- Closes the left battery hatch of a cargo drone.
- Datum: aircraft centreline, mid-length, ground.
- Body side: upright at 452 mm out up to a height of 1,050, leaning in to 425 at 1,155, then rolling over toward the roof.
- Hatch: 924 mm long, from 724 to 1,108 high. A foam seal 3 mm thick runs round its top and ends and works squeezed by a third.
- Two friction hinges at the sill, 345 mm fore and aft, axis 715 high, studs at 734. Together they hold 5 N m and must keep the door at any angle.
- Two 19 mm latches at 340 mm fore and aft, 1,088 high, 0.11 kg each. A 0.1 kg grip at 1,097 high, with screws at ±125 mm.
- Sun, rain, -20 to +50 °C. 24 a year.

The door lies over the body like a second skin, so its form follows the side. I vacuum form it in ASA, which stands sunlight, over a male tool that is cheap enough for 24 a year. Pulled outward, the shape has no undercut. The top edge stops 398 mm from the centreline, before the surface turns into the roof.

It sits 2 mm off the body, which squeezes the 3 mm seal by a third. It is 980 mm long and laps the hatch by 28 mm at each end.

The hinges set the thickness. At 3 mm the sheet weighs about 1.5 kg with its centre 0.24 m from the hinge: 3.6 N m when the door is level. Latches and grip add about 1.2, so 4.8 of the 5 N m is used. A 4 mm sheet would need 6.0 and fall open.

The bend at 1,050 mm stiffens the long panel. Holes for studs, latches and grip are drilled in a jig after trimming.

The model, in FreeCAD:

```python
"""Left door."""

import math
import FreeCAD as App
import Part
from FreeCAD import Vector

WEB_Y = 495
SKIN = 3
SIDE_X = 452
CROWN = (150, 1248)
FLANK = ((425, 1155), (SIDE_X, 1050), (SIDE_X, 682), (375, 640), (150, 628))
WAIST_X, WAIST_Y = 283, 710
WAIST = ((WAIST_X, 1062), (WAIST_X, 715), (228, 648), (108, 634))
HULL = [(-1160, (35, 1168), (70, 1167), (126, 1146), (62, 1106), (62, 900), (54, 852), (25, 848)),
        (-1095, (50, 1177), (105, 1174), (180, 1143), (118, 1098), (118, 868), (98, 782), (45, 776)),
        (-980, (70, 1191), (160, 1183), (250, 1139), (172, 1092), (164, 820), (120, 722), (55, 715)),
        (-840, (95, 1209), (215, 1197), (320, 1137), (234, 1084), (212, 775), (140, 681), (70, 673)),
        (-WAIST_Y, (125, 1228), (265, 1212), (362, 1139), *WAIST),
        (-WEB_Y, CROWN, (350, 1228), *FLANK), (0, CROWN, (380, 1225), *FLANK), (WEB_Y, CROWN, (330, 1230), *FLANK),
        (WAIST_Y, (125, 1218), (235, 1204), (275, 1145), *WAIST),
        (880, (105, 1150), (205, 1138), (248, 1085), (270, 995), (270, 730), (220, 658), (100, 648)),
        (960, (80, 1070), (160, 1060), (195, 1015), (210, 940), (210, 775), (175, 715), (80, 705))]
HULL_BLEND = (0, 45, 70, 70, 35, 30, 465, 30, 35, 45, 0)     # how far each row's crease is eased, fore and aft
HULL_EASE = ((0.45, 0.45), (0.25, 0.2), (0.5, 0.4), (0.3, 0.2), (0.15, 0.04), (0.35, 0.2), (0.25, 0.3), (0.4, 0.4))
DOOR_Y = 490
DOOR_EDGE_X = 398
DOOR_GAP = 2
HINGE_Y = 345
HINGE_Z = 715
HINGE_STUDS = (-11, 19)
LATCH_Y = 340
LATCH_Z = 1088
LATCH_D = 19
GRIP_Z = 1097
GRIP_SCREW = 125


def corners_at(rows, blend, y):
    """A section's corners all round: straight from row to row, eased where a row makes a crease."""
    def straight(k, at):
        a, b = rows[k], rows[k + 1]
        return [Vector(p[0], a[0], p[1]) + Vector(q[0] - p[0], b[0] - a[0], q[1] - p[1]) * ((at - a[0]) / (b[0] - a[0]))
                for p, q in zip(a[1:], b[1:])]

    half = straight(min(max(sum(r[0] <= y for r in rows) - 1, 0), len(rows) - 2), y)
    for k, reach in enumerate(blend):
        if abs(y - rows[k][0]) < reach:
            t = (y - rows[k][0] + reach) / (2 * reach)
            half = [p * (1 - t) ** 2 + q * (2 * t * (1 - t)) + r * t * t
                    for p, q, r in zip(straight(k - 1, rows[k][0] - reach), straight(k, rows[k][0]), straight(k, rows[k][0] + reach))]
    return half + [Vector(-p.x, p.y, p.z) for p in reversed(half)]


def rounds_at(rows, blend, ease, y, wall):
    """Five points on each rounded corner of a section, moved in by wall, square to the surface."""
    def arcs(at):
        c = corners_at(rows, blend, at)
        back = [e[1] for e in ease[:-1]] + [e[0] for e in ease[:0:-1]]
        out = []
        for k, q in enumerate(c):
            p, r = q + (c[k - 1] - q) * back[k], q + (c[(k + 1) % len(c)] - q) * back[-1 - k]
            out.append([(p * (1 - t) ** 2 + q * (2 * t * (1 - t)) + r * t * t, (q - p) * (1 - t) + (r - q) * t)
                        for t in (0.0, 0.25, 0.5, 0.75, 1.0)])
        return out

    def moved(here, next_to):
        outward = Vector(-here[1].z, 0, here[1].x).normalize()
        return here[0] - outward * (wall * math.hypot(1, (next_to[0] - here[0]).dot(outward) / 0.01))

    return [[moved(a, b) for a, b in zip(*pair)] for pair in zip(arcs(y), arcs(y + 0.01))]


def section_at(rows, blend, ease, y, wall):
    rounds = rounds_at(rows, blend, ease, y, wall)
    edges = []
    for k, points in enumerate(rounds):
        edges.append(Part.makeLine(rounds[k - 1][-1], points[0]))
        curve = Part.BSplineCurve()
        curve.interpolate(Points=points, Parameters=[0.0, 1.0, 2.0, 3.0, 4.0])
        edges.append(curve.toShape())
    return Part.Wire(edges)


def lofted(rows, blend, ease, y0, y1, wall=0.0):
    """The body of these rows from y0 to y1, lofted bay by bay; with wall, the room inside it (a negative wall grows it)."""
    stations = sorted({y0, y1} | {y for row, reach in zip(rows, blend) for y in (row[0] - reach, row[0] + reach) if reach and y0 < y < y1})
    faces = [Part.Face(section_at(rows, blend, ease, y, wall)) for y in (y0, y1)]
    for a, b in zip(stations, stations[1:]):
        count = 4 if any(abs((a + b) / 2 - row[0]) < reach for row, reach in zip(rows, blend)) else 1
        sections = [section_at(rows, blend, ease, a + (b - a) * k / count, wall) for k in range(count + 1)]
        bay = Part.makeLoft(sections, True, False, False, 8)
        faces += sorted(bay.Faces, key=lambda f: f.CenterOfMass.y)[1:-1]
    skin = Part.makeCompound(faces)
    skin.sewShape()
    body = Part.Solid(skin.Shells[0])
    if not body.isValid():
        body.fix(1e-7, 1e-7, 1e-7)
    return body


def hull(y0, y1, wall=0.0):
    return lofted(HULL, HULL_BLEND, HULL_EASE, y0, y1, wall)


def slab(x0, x1, y0, y1, z0, z1):
    return Part.makeBox(x1 - x0, y1 - y0, z1 - z0, Vector(x0, y0, z0))


def unified(shape):
    """The shape with its split edges and faces joined up."""
    joined = Part.ShapeUpgrade.UnifySameDomain(shape, True, True, True)
    joined.build()
    return joined.shape()


SIDE_OUT = Vector(1, 0, 0)
SHOULDER_OUT = Vector(FLANK[0][1] - FLANK[1][1], 0, FLANK[1][0] - FLANK[0][0]).normalize()


def on_shoulder(y, z, out=0.0):
    """A point out from the flat where the left side leans in, between 1050 and 1155 high."""
    (x1, z1), (x0, z0) = FLANK[:2]
    return Vector(x0 + (x1 - x0) * (z - z0) / (z1 - z0), y, z) + SHOULDER_OUT * out


HOLE_TOP = DOOR_GAP + SKIN + 2
HINGES = [Vector(SIDE_X + HOLE_TOP, y, HINGE_Z + HINGE_STUDS[1]) for y in (-HINGE_Y, HINGE_Y)]
LATCHES = [on_shoulder(y, LATCH_Z, HOLE_TOP) for y in (-LATCH_Y, LATCH_Y)]
GRIP = [on_shoulder(y, GRIP_Z, HOLE_TOP) for y in (-GRIP_SCREW, GRIP_SCREW)]


def door_holes():
    return ([(p, SIDE_OUT, 5.5, 8) for p in HINGES] + [(p, SHOULDER_OUT, LATCH_D + 0.5, 8) for p in LATCHES]
            + [(p, SHOULDER_OUT, 4.5, 8) for p in GRIP])


door = unified(hull(-DOOR_Y - 6, DOOR_Y + 6, -DOOR_GAP - SKIN))
door = unified(door.cut(hull(-DOOR_Y - 14, DOOR_Y + 14, -DOOR_GAP)))
door = unified(door.common(slab(DOOR_EDGE_X, 600, -DOOR_Y, DOOR_Y, HINGE_Z + 6, 1400)))
door = unified(door.cut([Part.makeCylinder(d / 2, depth, top - out * depth, out) for top, out, d, depth in door_holes()]))

result = door
Part.show(result)
```
